- Compound gear in a small reduction box: takes a quarter of its driver's speed and drives the output wheel at a third of its own.
- Datum: its rear face, z forward along its axis, mm.
- Runs on a fixed steel pin, 1.0 across.
- Driver: module 0.35, 10 teeth, shift 0.4, 8.87 away, z = −0.55 to 1.75.
- Driven wheel: module 0.5, 30 teeth, shift 0.1, 10.18 away, z = 2.1 to 4.8.
- A fixed seat at z = 4.77 and another gear's end at z = −0.07 limit its float. A larger wheel turns behind it, at z = −0.55.
- Torque 0.053 N·m at stall; 117 rpm unloaded.
- Greased, −10 to 45 °C.
- 300,000 a year.

At stall the wheel's teeth carry 53/7 = 7.6 N and the pinion's 53/2.5 = 21 N. That is a lot for teeth this small, so the gear is moulded in PBT with 30 % glass. Its low speed makes the harder running acceptable.

The ratios give 40 teeth on the wheel and 10 on the pinion. The wheel is 1.6 mm wide and the pinion engages over 2.6 mm. Load over width and module is then about 14 and 16 MPa, so neither is much weaker than the other. Tooth roots are round.

The gear is 4.7 mm long, which leaves 0.07 mm at each end. The bore is 1.06 mm, chamfered at the rear so it finds the pin.

The gate lies in a dimple 0.3 mm deep in the rear face, so its mark can't reach the wheel that turns behind.

CAD program (FreeCAD, mm):

```python
"""Third gear."""

from math import acos, cos, degrees, pi, radians, sin, tan

import FreeCAD as App
import Part
from FreeCAD import Vector

PRESSURE_ANGLE = 20
THIRD_WHEEL = (0.35, 40, 0.05)
THIRD_PINION = (0.5, 10, 0.4)
BACKLASH = 0.15  # in modules, taken off the wheel's teeth
WHEEL_ADDENDUM, DEDENDUM, ROOT_ROUND = 1.05, 1.3, 0.4  # in modules


def pitch_r(gear):
    return gear[0] * gear[1] / 2


def step(start, length, angle):
    """The point that lies a length from start, at an angle."""
    return start + Vector(length * cos(radians(angle)), length * sin(radians(angle)), 0)


THIRD_W = 1.6
THIRD_L = 4.7
GATE_AT, DIMPLE_D, DIMPLE_DEEP = 3.2, 2.0, 0.3  # the compound gears are gated at this radius, in a dimple
GEAR_BORE = 1.06
LEAD_IN = 0.3


def teeth(gear, thin=0.0, addendum=1.0):
    """An involute spur outline with round roots and a tooth on +X; thin and addendum are in modules."""
    module, count, shift = gear
    alpha = radians(PRESSURE_ANGLE)
    base = pitch_r(gear) * cos(alpha)
    root = pitch_r(gear) + module * (shift - DEDENDUM)
    tip = pitch_r(gear) + module * (shift + addendum)
    foot = max(base, root + module * ROOT_ROUND)
    middle = (3 * foot + 2 * tip) / 5
    pitch = 360 / count

    def on_flank(radius, side, tooth):
        roll = acos(min(base / radius, 1))
        half = (pi / 2 + 2 * shift * tan(alpha) - thin) / count + tan(alpha) - alpha - tan(roll) + roll
        return step(Vector(0, 0, 0), radius, tooth * pitch + side * degrees(half))

    outline = []
    for k in range(count):
        top = step(Vector(0, 0, 0), tip, k * pitch)
        bottom = step(Vector(0, 0, 0), root, (k + 0.5) * pitch)
        outline += [
            Part.Arc(on_flank(foot, -1, k), on_flank(middle, -1, k), on_flank(tip, -1, k)).toShape(),
            Part.Arc(on_flank(tip, -1, k), top, on_flank(tip, 1, k)).toShape(),
            Part.Arc(on_flank(tip, 1, k), on_flank(middle, 1, k), on_flank(foot, 1, k)).toShape(),
            Part.Arc(on_flank(foot, 1, k), bottom, on_flank(foot, -1, k + 1)).toShape(),
        ]
    return Part.Face(Part.Wire(outline))


wheel = THIRD_WHEEL
wheel_w = THIRD_W
pinion = THIRD_PINION
length = THIRD_L

# A wheel with a pinion on its face, to run on a pin; a dimple sinks the gate mark
gear = teeth(wheel, BACKLASH, WHEEL_ADDENDUM).extrude(Vector(0, 0, wheel_w))
gear = gear.fuse(teeth(pinion).extrude(Vector(0, 0, length))).removeSplitter()
gear = gear.cut(Part.makeCylinder(GEAR_BORE / 2, length + 2, Vector(0, 0, -1)))
bore_mouth = [e for e in gear.Edges if e.CenterOfMass.Length < 1e-3]
gear = gear.makeChamfer(LEAD_IN / 2, bore_mouth)
gear = gear.cut(Part.makeCone(DIMPLE_D / 2, DIMPLE_D / 2 - DIMPLE_DEEP, DIMPLE_DEEP, Vector(GATE_AT, 0, 0)))

result = gear
Part.show(result)
```
